The C of an X-ray stand is locked in its track by a shoe on a plunger. I need the shaft that presses and releases this plunger from a hand lever on either side.

Measure from the carrier's middle plane. The shaft turns in reamed 20 mm holes through both walls, which lie between 48 and 60 mm out. The 20 mm plunger is in the middle, square to the shaft, and its end touches it 10 mm from the axis when locked, with 700 N: 600 N from the shoe, and 100 N from the spring that draws the plunger back. To let go, it must drop back by more than the shoe's 1.5 mm of squeeze.

A hub with a 20 mm blind bore sits at each end, from 60.8 to 101.3 mm. Lever shanks of 10 mm cross hub and shaft at 90.8 mm. Seen from the near end, the plunger lies 224 degrees anticlockwise from the locked levers, and opening turns them 90 degrees anticlockwise. 100 a year, wiped often.

Locked, the plunger can simply rest on the round of the shaft. That position can't creep open, because the force points straight at the axis. To release it, I mill a flat 7 mm from the axis. The plunger then drops back 3 mm, which is the 1.5 mm squeeze and 1.5 mm of air.

The flat faces 134 degrees from the levers, so the quarter turn brings it to the plunger at 224. It is 36 mm long, to clear the 20 mm plunger with room for tolerances.

Bright C45 bar, sawn to 201.6 mm, stops half a millimetre short of each hub's floor. Ground to 19.94 mm, it turns freely in the reamed walls. Across a 108 mm span, 700 N bend it with 19 N m, or about 25 MPa where the flat is milled.

Reamed 10 mm cross holes at both ends take the lever shanks, which pin hubs and shaft together, so the part needs no keyways.

The model, in FreeCAD:

```python
"""Cam shaft. Its round presses the shoe on the track; a quarter turn brings the flat, which lets go"""

import FreeCAD as App
import Part
from FreeCAD import Vector

SHANK_D = 10
CARRIER_W = 120
CAM_ANGLE = -18
CAM_D = 20
CAM_FLAT = 3
CAM_TURN = 90
FORE = Vector(-1, 0, 0)
SIDES = (-1, 1)


def block(x0, x1, y0, y1, z0, z1):
    return Part.makeBox(x1 - x0, y1 - y0, z1 - z0, Vector(x0, y0, z0))


def shank_hole(across, z):
    over = 0.6
    return Part.makeCylinder(SHANK_D / 2, across + 2 * over, Vector(across / 2 + over, 0, z), FORE)


LEVER_ANGLE = -62
ORBIT_HUB_Z, ORBIT_HUB_L, ORBIT_LEVER_Z, CAM_FLAT_W = CARRIER_W / 2 + 0.8, 44, 30, 36
CAM_HALF = ORBIT_HUB_Z + ORBIT_HUB_L - 4
CAM_HOLES = [shank_hole(CAM_D, s * (ORBIT_HUB_Z + ORBIT_LEVER_Z)) for s in SIDES]
CAM_FLAT_ANGLE = CAM_ANGLE + 180 - CAM_TURN - LEVER_ANGLE

shaft = Part.makeCylinder((CAM_D - 0.06) / 2, 2 * CAM_HALF, Vector(0, 0, -CAM_HALF))
shaft = shaft.makeChamfer(0.3, [e for e in shaft.Edges if isinstance(e.Curve, Part.Circle)])

flat = block(CAM_D / 2 - CAM_FLAT, CAM_D, -CAM_D, CAM_D, -CAM_FLAT_W / 2, CAM_FLAT_W / 2)
flat.rotate(Vector(0, 0, 0), Vector(0, 0, 1), CAM_FLAT_ANGLE)
shaft = shaft.cut(flat)

for hole in CAM_HOLES:
    shaft = shaft.cut(hole)

result = shaft
Part.show(result)
```
